An 11 kg battery sits in a shallow tray inside a transport robot and must be held down from above, yet come out upward after loosening as little as possible. Two posts with M5 threads stand 81 mm in front of and behind its middle, their ends 2 mm above its top; a foam strip, 25 x 120 mm and 3 mm thick, goes between battery and hold-down. Allow 216 N upward for jolts, twice the battery's weight, and keep everything within 14 mm above the posts, where the lifting plate comes down. The robot is built 400 times a year and works indoors.

One bar across the battery, held by two screws, leaves a fitter little to undo. The foam is squeezed from 3 to 2 mm when the bar sits on the posts, so the posts set the pressure and the battery cannot be crushed by overtightening.

The bar is 30 mm wide, a little more than the foam, and 180 mm long, which leaves 9 mm beyond each hole centre. I take 4 mm S235. With 216 N spread over the 120 mm of foam, the moment at the middle is 108 N x (81 - 30) mm = 5.5 N m. Over 30 x 4²/6 = 80 mm³ that is 69 MPa.

With low M5 heads the stack is 6.75 mm high, about half the room. Corners of R6 spare hands and leads. The bar is laser-cut flat and zinc plated.

The part in CadQuery (millimetres):

```python
"""Battery bar."""

import cadquery as cq

BATTERY_Y = 117
BAR_T = 4
BAR_W = 30
BATTERY_POSTS = [(0, BATTERY_Y + y) for y in (-81, 81)]
CLEAR = {3: 3.4, 4: 4.5, 5: 5.5, 6: 6.6, 8: 9}

reach = BATTERY_POSTS[1][1] - BATTERY_Y

result = (
    cq.Workplane("XY")
    .box(BAR_W, 2 * reach + 18, BAR_T, centered=(True, True, False))
    .edges("|Z")
    .fillet(6)
    .faces(">Z")
    .workplane(origin=(0, 0, BAR_T))
    .pushPoints([(0, -reach), (0, reach)])
    .hole(CLEAR[5])
)
```
